Four levers, in two pairs, guide the heel of a pallet truck's forks, which a cylinder lifts, and push the bars that work the rollers at the tips; that makes 800 a year. From the frame pivot, with Y toward the forks, Z up and the forks down, the heel pin lies at (169.7, -60), the push bar's pin at (156, -98.8) and a 50 mm shaft that joins all four levers at (85, -36). All three pins are 20 mm, with a notch in the head for a keeper 16 mm from the pin's axis, on the +Y side at the pivot and the -Y side at the others. The frame's wall is 40 mm behind the pivot and the floor 154 mm below it. At full load the bar pushes back on each lever with 18 kN, and the heel pin answers; the lever swings 39 degrees.

The two large forces act only 41 mm apart, so the metal between those pins matters most. A 15 mm plate leaves 21 mm between the bores. This strip shares the heel pin's pull with the 14 mm rim above the pin, and 18,000 / ((21 + 14) × 15) is 34 MPa of mean tension. The pins bear on 20 × 15 mm with 60 MPa, which S355 takes easily.

The outline is a belt round four circles: 28 mm radius at the pivot, 24 at the heel, 21 at the bar and 42 round the shaft, where it leaves 17 mm of metal for the weld above, and 14.5 mm below, where the straight lower edge cuts across that circle. It stays 12 mm from the wall and 34 mm above the floor. Laser cutting gives this shape without a tool. The pin holes are reamed in line after the levers are welded to the shaft, because welding would pull finished holes out of line. Every lever has all three M5 keeper threads, so one piece serves all four places.

The model, in build123d:

```python
"""Lift lever."""

from math import acos, asin, atan2, cos, dist, pi, sin
from build123d import *

CUT = Mode.SUBTRACT
LIFT = 120
LINK = 180
PIN_D = 20
CHEEK_T = 15
KEEPER_R = 16
SWING = asin(LIFT / 2 / LINK)
RUN = (LINK * cos(SWING), -LIFT / 2)
ROCKER = 140
HORN = 32
CRANK = LINK * HORN / ROCKER  # this ratio keeps the forks level all the way up
CRANK_RUN = (RUN[0] - CRANK * sin(SWING), RUN[1] - CRANK * cos(SWING))
SHAFT_D = 50
SHAFT_AT = (85, -36)
WAYS = {"X": (Plane.YZ, Vector(1, 0, 0)), "Y": (Plane.XZ, Vector(0, 1, 0)), "Z": (Plane.XY, Vector(0, 0, 1))}


def belt(*circles):
    """The outline of a belt laid anticlockwise round circles (u, v, radius); a plain (u, v) is a sharp corner."""
    circles = [(*c, 0)[:3] for c in circles]
    pairs = list(zip(circles, circles[1:] + circles[:1]))
    normals = [atan2(b[1] - a[1], b[0] - a[0]) - acos((a[2] - b[2]) / dist(a[:2], b[:2])) for a, b in pairs]
    on = lambda c, angle: Vector(c[0] + c[2] * cos(angle), c[1] + c[2] * sin(angle))
    edges = []
    for k, (a, b) in enumerate(pairs):
        if a[2]:
            wrap = (normals[k] - normals[k - 1]) % (2 * pi)
            edges.append(Edge.make_three_point_arc(on(a, normals[k - 1]), on(a, normals[k] - wrap / 2), on(a, normals[k])))
        edges.append(Edge.make_line(on(a, normals[k]), on(b, normals[k])))
    return Face(Wire(edges))


def disc(d, at=(0, 0)):
    return Face(Wire.make_circle(d / 2, Plane(origin=at)))


def slab(sketch, axis, a, b, mode=Mode.ADD, on=Location()):
    """Extrudes one or several sketches along an axis, from a to b; on shifts and turns the feature."""
    plane, way = WAYS[axis]
    faces = [on * Location(way * a) * plane.location * face for face in (sketch if isinstance(sketch, list) else [sketch])]
    extrude(faces, amount=b - a, dir=(on * Location(way)).position - on.position, mode=mode)


def holes(d, axis, points, a=-3000, b=3000, on=Location()):
    slab([disc(d, p) for p in points], axis, a, b, CUT, on)


with BuildPart() as p:
    slab(belt((0, 0, 28), (*CRANK_RUN, 21), (*RUN, 24), (*SHAFT_AT, 42)), "X", -CHEEK_T / 2, CHEEK_T / 2)
    holes(PIN_D, "X", [(0, 0), RUN, CRANK_RUN])
    holes(SHAFT_D + 0.1, "X", [SHAFT_AT])
    holes(5, "X", [(KEEPER_R, 0), *[(y - KEEPER_R, z) for y, z in (RUN, CRANK_RUN)]])

result = p.part
```
